Each coil side in a servo motor's stator must be insulated from the steel and from the next coil. Measure from the motor's axis, along the middle of a tooth.

The core is 46.2 long with twelve teeth, 7 wide. The slot beside a tooth runs from 24.2 (back of the tooth's shoe) to 33.3 (yoke), and half of it belongs to this coil; the boundary lies at 15° to the tooth's middle. Leave 0.1 between the two coils' insulation. At each end of the core a bobbin floor stands 2 high, and the wire bends over it.

The coil is 33 turns of 0.85 wire, laid with the slot open, and runs on 200 V three-phase. It reaches about 115 °C and is later moulded in under pressure. Space is tight: every tenth lost is copper lost. Two pieces a tooth make 720,000 a year.

Thin film takes the least room from the copper, so I fold the liner from 0.25 PET. A moulded wall would be several times thicker. The blank is cut on a steel-rule die and hot-folded along four lines, which is quick enough for 720,000 pieces.

The section follows its half slot: 9.1 deep, about 2.9 wide at the shoe and 5.4 at the yoke. Folds have 0.5 outside radius. The side towards the next coil is split into two flaps with 0.2 between them. They stand open while the wire is laid, then close over the finished coil. Film then parts the two coils everywhere but at that narrow gap, which the moulding has to fill.

Its length is 50.2, the core plus 2 at each end. The film therefore runs unbroken past the core's sharp edges and ends level with the bobbin floors, where the first layer of wire holds it down.

The model, in CadQuery:

```python
"""Slot liner. One film from end to end, longer than the core; its two flaps are laid over the finished coil. z = 0 is the core's middle."""

from math import radians, sqrt, tan
import cadquery as cq

sheet_t, sheets = 0.35, 132
core_length = sheets * sheet_t
teeth = 12
tooth_w = 7
shoe_u, yoke_u = 24.2, 33.3  # from the axis to the back of a shoe and to the yoke
film_t, liner_gap, flap_gap = 0.25, 0.1, 0.2  # the slot liners, between two of them, and between one's flaps
bobbin_floor = 2
liner_length = core_length + 2 * bobbin_floor
tooth_slope = tan(radians(180 / teeth))


def slot_side(u, gap):
    """How far from a tooth's middle its slot ends at u, less half the gap to the neighbour."""
    return u * tooth_slope - gap / 2 * sqrt(1 + tooth_slope**2)


def liner_corners(inset=0.0):
    """Half a slot, beside the tooth along +x: two corners at the tooth, one at the yoke and one at the shoe."""
    u0, u1, v, gap = shoe_u + inset, yoke_u - inset, tooth_w / 2 + inset, liner_gap + 2 * inset
    return [(u0, v), (u1, v), (u1, slot_side(u1, gap)), (u0, slot_side(u0, gap))]


def liner_prism(inset):
    """The half slot over the liner's length, with rounded corners."""
    return (
        cq.Workplane("XY", origin=(0, 0, -liner_length / 2))
        .polyline(liner_corners(inset))
        .close()
        .extrude(liner_length)
        .edges("|Z")
        .fillet(2 * film_t - inset)
    )


outer, inner = liner_corners()[2:]
flap_slit = (
    cq.Workplane("XY")
    .box(flap_gap, 4 * film_t, liner_length)
    .rotate((0, 0, 0), (0, 0, 1), 180 / teeth)
    .translate(((outer[0] + inner[0]) / 2, (outer[1] + inner[1]) / 2, 0))
)

result = liner_prism(0).cut(liner_prism(film_t)).cut(flap_slit)
```
